Job: turn the drive for a robot's tool axis through 90° inside its wrist. This is the driving gear of an equal pair. Its mate has 17 straight teeth of module 3, 11 mm wide.

All positions run along the gear's axis from the point where both axes cross. A sliding shaft comes from behind and ends at 32 mm, its last 3 mm chamfered. It has 21 involute splines of module 0.8. The gear runs in two bearings: 30 × 47 × 9 at 36 to 45 mm and 30 × 42 × 7 at 68 to 75 mm, with a loose spacer between their inner rings. A shim of 0.3 to 0.61 mm in front of the first sets the tooth contact. Up to 35 mm, the room round the gear is 64 mm across.

Peak torque is 55 Nm, top speed 1,910 rpm, in grease. Yearly need: 300.

The mate fixes the teeth: 17, module 3, 11 mm wide, on a 45° cone. Their tips reach 55 mm, so 4 mm stays free all round in the 64 mm room.

At the middle of the teeth the pitch diameter is 43 mm, and 55 Nm gives 2.5 kN. By the simple beam formula that is about 270 MPa at the roots. I take 16MnCr5, turn the blank, mill the teeth, carburise and grind the journal. A hard skin resists wear, and the core stays tough.

Gear and sleeve are one piece. Behind the teeth a 33.5 mm shoulder ends at 35.54 mm, which leaves 0.46 mm for a middling shim. Then comes a 30 mm journal for both bearings, with a circlip groove right behind the second. The shaft's splines are broached through the bore. Under the groove about 5 mm of wall remains. The groove is 1.7 mm wide and ends at 76.7 mm. The usual 1.6 mm would be 0.05 mm short for the thickest shim: with 0.61 mm the bearings end at 75.15 mm and the 1.5 mm circlip at 76.65 mm. A shorter spacer would only undo the shim. With the thinnest shim the circlip has 0.36 mm of play, which does no harm, as the teeth push the gear back against its bearings. The gear ends at 80 mm, so the shaft engages over about 45 mm and can still slide.

The model, in CadQuery:

```python
"""Inner bevel."""

import math
import cadquery as cq


def polar(radius, angle):
    return radius * math.cos(math.radians(angle)), radius * math.sin(math.radians(angle))


SEAT = 0.01
EDGE = 0.5  # lead-in on turned pieces
BEARING_30 = (30, 42, 7)
CIRCLIP_30 = (28.6, 1.5, 3.5, 5)
BEVEL_MODULE = 3
SMALL_BEVEL = (17, 11)
BACKLASH = 0.1
SHIM = 0.46  # behind each bevel; the fitter takes the thickness, from 0.3 to 0.61, that gives the backlash and a central contact
SPLINE_MODULE, SPLINE_TEETH, SPLINE_PLAY = 0.8, 21, 0.02  # involute splines of the shaft of axis 6, centred on their flanks
SPLINE_BORE = round(SPLINE_MODULE * (SPLINE_TEETH - 2), 1)
INNER_BEARINGS = (36, 68)  # the wide one stands next to the teeth; the other's outer ring lies against a shoulder in the part round the gear, at 75, and takes the thrust
INNER_SHOULDER = INNER_BEARINGS[1] + BEARING_30[2]
INNER_BEVEL_STEM = [(33.5, INNER_BEARINGS[0] - SHIM), (30 + SEAT, INNER_SHOULDER), (CIRCLIP_30[0], INNER_SHOULDER + 1.7), (30 + SEAT, 80)]  # the groove takes the circlip with the thickest shim too


def half_tooth(module, teeth, radius):
    """Half the angle that a 20 degree involute tooth fills at a radius."""
    pressure = math.radians(20)
    roll = math.acos(min(module * teeth / 2 * math.cos(pressure) / radius, 1))
    return math.degrees((math.pi / 2 - BACKLASH / module) / teeth + math.tan(pressure) - pressure - math.tan(roll) + roll)


def spline_outline():
    """Corners of the broached hole that takes a shaft's splines."""
    teeth = SPLINE_TEETH
    radii = [SPLINE_MODULE * (teeth / 2 + height) for height in (-1.05, 0, 1.2)]
    flank = [(r, half_tooth(SPLINE_MODULE, teeth, r) + math.degrees(SPLINE_PLAY / 2 / r)) for r in radii]
    return [polar(r, 360 * k / teeth + side * half) for k in range(teeth) for side in (-1, 1) for r, half in flank[::-side]]


def on_cone(bevel, height, share=1.0):
    """(diameter, z) of a point on a mitre gear's back cone, at a height over the pitch line, or of its like nearer the apex."""
    pitch, out = BEVEL_MODULE * bevel[0] / 2, height / math.sqrt(2)
    return round(2 * (pitch + out) * share, 2), round((pitch - out) * share, 2)


def toe_share(bevel):
    return 1 - bevel[1] * math.sqrt(2) / (BEVEL_MODULE * bevel[0])


def bevel_recess(bevel):
    """Diameter, mouth and floor of the recess inside the teeth."""
    toe = toe_share(bevel)
    return round(on_cone(bevel, 0, toe)[0]), on_cone(bevel, BEVEL_MODULE, toe)[1], math.ceil(on_cone(bevel, -1.4 * BEVEL_MODULE, toe)[1])


def bevel_outline(bevel, stem, bore):
    """Corners (radius, z) of the gear's half section, with its lead-ins."""
    toe = on_cone(bevel, BEVEL_MODULE, toe_share(bevel))
    tip = on_cone(bevel, BEVEL_MODULE)
    back = on_cone(bevel, -2 * BEVEL_MODULE)
    recess, mouth, floor = bevel_recess(bevel)
    (collar, collar_end), (seat, shoulder), (groove, groove_end), (tail, end) = stem
    return [
        (toe[0] / 2, toe[1]),
        (tip[0] / 2, tip[1]),
        (back[0] / 2, back[1]),
        (collar / 2, back[1]),
        (collar / 2, collar_end - EDGE),
        (collar / 2 - EDGE, collar_end),
        (seat / 2, collar_end),
        (seat / 2, shoulder),
        (groove / 2, shoulder),
        (groove / 2, groove_end),
        (tail / 2, groove_end),
        (tail / 2, end - EDGE),
        (tail / 2 - EDGE, end),
        (bore / 2 + EDGE, end),
        (bore / 2, end - EDGE),
        (bore / 2, floor + EDGE),
        (bore / 2 + EDGE, floor),
        (recess / 2, floor),
        (recess / 2, mouth + EDGE),
        (recess / 2 + EDGE, mouth),
    ]


def bevel_gap(bevel, share=1.0):
    """The closed outline of one tooth space, on +X, from the spur gear of the back cone."""
    teeth, pitch = bevel[0] * math.sqrt(2), BEVEL_MODULE * bevel[0] / 2
    radius = BEVEL_MODULE * teeth / 2

    def spot(height, side):
        r = radius + height * BEVEL_MODULE
        along, across = polar(r, side * (180 / teeth - half_tooth(BEVEL_MODULE, teeth, r)))
        out = (along - radius) / math.sqrt(2)
        return cq.Vector(pitch + out, across, pitch - out) * share

    arcs = [[(1.2, -1), (0.15, -1), (-0.85, -1)], [(-0.85, -1), (-1.3, 0), (-0.85, 1)], [(-0.85, 1), (0.15, 1), (1.2, 1)]]
    edges = [cq.Edge.makeThreePointArc(*(spot(*each) for each in arc)) for arc in arcs]
    return cq.Wire.assembleEdges([*edges, cq.Edge.makeLine(spot(1.2, 1), spot(1.2, -1))])


def bevel_gaps(bevel):
    """All the tooth spaces."""
    gap = cq.Solid.makeLoft([bevel_gap(bevel, share) for share in (toe_share(bevel) - 0.1, 1.05)], True)
    return cq.Compound.makeCompound(
        [gap.rotate(cq.Vector(0, 0, 0), cq.Vector(0, 0, 1), 360 * k / bevel[0]) for k in range(bevel[0])]
    )


bevel = SMALL_BEVEL
stem = INNER_BEVEL_STEM

splineway = cq.Workplane("XY").polyline(spline_outline()).close().extrude(stem[-1][1])

result = (
    cq.Workplane("XZ")
    .polyline(bevel_outline(bevel, stem, SPLINE_BORE))
    .close()
    .revolve(360, (0, 0, 0), (0, 1, 0))
    .cut(splineway)
    .cut(bevel_gaps(bevel))
)
```
